The front arms of a 1.6 kg quadcopter are hollow and made in two halves. This is the upper half; one design serves left and right. Distances run outward from the body's socket, heights from the socket's axis.

- Socket: takes an oval root 30 × 20 mm, 16 mm deep. At 7 mm inside, a 5.3 mm boss comes down through this half to clamp the lower one.
- Motor: 144 mm out, on a seat at height 57. Three M2 screws on a 16 mm circle from below, leads 8.5 mm toward the body, 6 mm free at the centre.
- Lower half: meets this one along a line that climbs from height 0 to 49. Its 2.2 mm screws come up at 43 mm out (height 15.5) and 118 mm out (height 46).
- A stub antenna, 4 × 20 mm, stands upright inside, about halfway; 2.4 and 5.8 GHz must pass.
- Thrust up to 9 N. Outdoors; 8,000 a year.

Radio has to pass, which rules out metal and carbon fibre. Nylon with 30 % glass is stiff, lets the signal through and moulds into a smooth climbing shape. A closed tube that bends upward could not release its core, so the split along the arm suits the mould.

The skin is 1.3 mm. Thrust of 9 N at 144 mm is 1.3 N m. At the root, if both halves worked as one tube, that would be about 2 MPa. But only two screws join them, so they can slide on each other. If this half carried it all alone, its lower edges would see about 20 MPa. Moist, this nylon breaks at about 100 MPa, so the thin wall is enough.

Under the motor I thicken the seat to 3.5 mm. An M2x6 screw then reaches 2.5 mm into the motor. The arm is about 24 mm high inside at its middle, which leaves the 20 mm antenna little room for a sleeve above and its lead below, so a small dome rises there to 48.5 mm, with a short sleeve inside, where the antenna's upper end is bonded. Two slim bosses take the screws from below. A 5.5 mm hole in the root lets the body's boss through.

The part in CadQuery (millimetres):

```python
"""Front arm top."""

import math
import cadquery as cq

FRONT_ARM = (144, 60)
ARM_ROOT, SPIGOT = (15, -10, 10, 3, 0), 16
ARM_ROWS = [(0.02, *ARM_ROOT), (0.16, 16.5, -7, 20, 3, 7), (0.47, 16, 11, 39, 3, 27), (0.75, 15, 30, 52, 3, 43), (0.89, 17, 38, 56, (4.5, 3), 48)]
POD, POD_R = (39, 56, (6, 2.6), 49), 19
ARM_SKIN, ARM_PEG, ARM_SCREWS = 1.3, -7, ((0.3, 15.5), (0.82, 46))
FILLED_PILOT = 1.9  # for a 2.2 tapping screw in glass-filled nylon
ARM_BUMP, SEAT_Z, SEAT_D = (0.56, 38), 57, 31
MOTOR_PCD = 16
AERIAL, AERIAL_TOP = (4, 20), 46  # in the bump of each front arm


def tan(degrees):
    return math.tan(math.radians(degrees))


def post(d, z0, z1, draft=1.0, u=0):
    """A round boss or hole that has this diameter at z0 and draws in toward z1."""
    long = z1 - z0
    return cq.Workplane(obj=cq.Solid.makeCone(d / 2, d / 2 - long * tan(draft), long, cq.Vector(u, 0, z0)))


def rims(body):
    """The edges at which bosses meet the sculpted skin of a body."""
    skins = body.faces("%BSPLINE").vals()
    return body.newObject([edge for skin in skins for wire in skin.innerWires() for edge in wire.Edges()])


def section(row, slope):
    """The upper outline across X: y0 to y1 wide at height mid, up to z1 high, power for its fullness. It leans in from mid by slope, the draft."""
    x, y0, y1, _, z1, (power, _), mid = row
    y, half, high = (y0 + y1) / 2, (y1 - y0) / 2, z1 - mid
    lean = min(slope * abs(high), 0.6 * half)
    turns = [k * math.pi / 400 for k in range(401)]
    rise = [abs(math.sin(t)) ** (2 / power) if 0 < k < 400 else 0 for k, t in enumerate(turns)]
    fine = [cq.Vector(x, y + (half - lean * r) * math.copysign(abs(math.cos(t)) ** (2 / power), math.cos(t)), mid + high * r) for t, r in zip(turns, rise)]
    run = [0]
    for a, b in zip(fine, fine[1:]):
        run.append(run[-1] + (b - a).Length)
    points, i = [fine[0]], 0
    for k in range(1, 12):
        s = run[-1] * k / 12
        while run[i + 1] <= s:
            i += 1
        points.append(fine[i] + (fine[i + 1] - fine[i]) * ((s - run[i]) / (run[i + 1] - run[i])))
    points.append(fine[-1])
    ways = [cq.Vector(0, -lean, way * high).normalized() * (run[-1] / 12) for way in (1, -1)]
    arch = cq.Edge.makeSpline(points, tangents=ways, parameters=list(range(13)), scale=False)
    return cq.Wire.assembleEdges([arch, cq.Edge.makeLine(cq.Vector(x, y0, mid), cq.Vector(x, y1, mid))])


def rounded(row, depth):
    """Rows that close an end over depth, as a barrel about z that narrows at its tip."""
    x, y0, y1, z0, z1, n, mid = row
    steps = [(f, 1 - (1 - f) ** 4 * 1.3) for f in (0.12, 0.2, 0.3, 0.4, 0.5, 0.6, 0.7, 0.8, 0.87, 0.93, 0.97, 0.99, 1)]
    return [(x + depth * (1 - math.sqrt(1 - f * f)), y0 * f, y1 * f, mid + (z0 - mid) * high, mid + (z1 - mid) * high, n, mid) for f, high in steps]


def even(rows, count=30):
    """Rows at even steps, on curves that pass through the given ones and never overshoot them."""
    flat = [(*r[:5], *(r[5] if isinstance(r[5], tuple) else (r[5], r[5])), r[6]) for r in rows]
    steps = [math.hypot(b[0] - a[0], max(abs(v - u) for u, v in zip(a[1:5], b[1:5]))) for a, b in zip(flat, flat[1:])]
    rates = [[(v - u) / h for u, v in zip(a, b)] for a, b, h in zip(flat, flat[1:], steps)]
    slopes = [rates[0], *([2 * p * q / (p + q) if p * q > 0 else 0 for p, q in zip(a, b)] for a, b in zip(rates, rates[1:])), rates[-1]]
    out = []
    for i in range(count):
        s, k = i * sum(steps) / (count - 1), 0
        while k < len(steps) - 1 and s > steps[k]:
            s, k = s - steps[k], k + 1
        t, h = s / steps[k], steps[k]
        r = [(1 + 2 * t) * (1 - t) ** 2 * a + t * (1 - t) ** 2 * h * p + t * t * (3 - 2 * t) * b + t * t * (t - 1) * h * q for a, b, p, q in zip(flat[k], flat[k + 1], slopes[k], slopes[k + 1])]
        out.append((*r[:5], (r[5], r[6]), r[7]))
    return out


def sculpted(rows, wall=0.0, tip=0.0, draft=2.0):
    """The upper half of a smooth body along X; with wall, the room inside it, which reaches past the start and the parting."""
    if wall:
        near = [(rows[max(k - 1, 0)], rows[min(k + 1, len(rows) - 1)]) for k in range(len(rows))]
        rows = [(r[0], *(r[i] + wall * math.hypot(1, (b[i] - a[i]) / (b[0] - a[0])) * (1 if i % 2 else -1) for i in range(1, 5)), *r[5:]) for r, (a, b) in zip(rows, near)]
        rows = [(rows[0][0] - 1, *rows[0][1:]), *rows[1:-1], (rows[-1][0] - wall, *rows[-1][1:])]
    rows = even(rows[:-1] + rounded(rows[-1], wall - tip)[::-1])
    rows = [(*r[:6], r[6] - bool(wall)) for r in rows]
    near = [(rows[max(k - 1, 0)], rows[min(k + 1, len(rows) - 1)]) for k in range(len(rows))]
    steep = [min(math.hypot(1, (b[2] - a[2]) / (b[0] - a[0])), 4) for a, b in near]
    return cq.Workplane(obj=cq.Solid.makeLoft([section(r, tan(draft) * s) for r, s in zip(rows, steep)]))


def arm_rows(long):
    rows = [(-2 * SPIGOT, *ARM_ROOT), *((share * long, *rest) for share, *rest in ARM_ROWS), (long + POD_R, POD_R, *POD)]
    return [(x, -half, half, *rest) for x, half, *rest in rows]


def arm_body(long, wall=0.0):
    beyond = cq.Workplane("YZ", origin=(-SPIGOT - wall, 0, 0)).rect(100, 100).extrude(-100)
    return sculpted(arm_rows(long), wall, POD_R).cut(beyond)


def arm_bump(long, wall=0.0):
    r, z = 10.5 - wall, ARM_BUMP[1]
    low, top = z - 1 - 2 * wall, z + r
    lean = math.atan2(0.6, top - low)
    run = (r - 1.5) / math.tan(math.pi / 4 + lean / 2)  # from the corner to the ends of its rounding
    return (
        cq.Workplane("XZ", origin=(ARM_BUMP[0] * long, 0, 0))
        .moveTo(0, low)
        .lineTo(r + 0.3, low)
        .lineTo(r - 0.3 + run * math.sin(lean), top - run * math.cos(lean))
        .tangentArcPoint((r - 0.3 - run, top), relative=False)
        .lineTo(0, top)
        .close()
        .revolve(360, (0, 0, 0), (0, 1, 0))
    )


long = FRONT_ARM[0]

# outer skin with the aerial bump and the motor seat
arm = arm_body(long).union(arm_bump(long)).union(post(SEAT_D, SEAT_Z - 1.9, SEAT_Z, 10, long))
arm = rims(arm).filter(lambda e: e.Center().z > ARM_BUMP[1]).fillet(ARM_SKIN / 2)

# room inside, around the bosses
room = arm_body(long, ARM_SKIN)
for share, z in ARM_SCREWS:
    room = room.cut(post(4.6, z, z + 14, -1, share * long))
room = room.cut(post(SEAT_D - 7, SEAT_Z - 3.5, SEAT_Z, -10, long))
room = rims(room).filter(lambda e: e.Center().x > long - SEAT_D / 2).fillet(ARM_SKIN / 2)
arm = arm.cut(room).cut(arm_bump(long, ARM_SKIN))

# aerial socket
arm = arm.union(post(AERIAL[0] + 2.6, ARM_BUMP[1] + 2, AERIAL_TOP + 1.6, -1, ARM_BUMP[0] * long))
arm = arm.cut(post(AERIAL[0] + 0.2, ARM_BUMP[1] + 2, AERIAL_TOP, 0.5, ARM_BUMP[0] * long))

# screw pilots and peg hole
for share, z in ARM_SCREWS:
    arm = arm.cut(post(FILLED_PILOT, z, z + 6, 0.5, share * long))
arm = arm.cut(cq.Workplane(origin=(ARM_PEG, 0, 0)).circle(5.5 / 2).extrude(12))

# motor shaft, wires and screws
seat_holes = (
    cq.Workplane(origin=(long, 0, SEAT_Z - 4))
    .circle(6 / 2)
    .pushPoints([(-8.5, 0)])
    .circle(4.6 / 2)
    .polarArray(MOTOR_PCD / 2, 0, 360, 3)
    .circle(2.2 / 2)
    .extrude(5)
)
result = arm.cut(seat_holes)
```
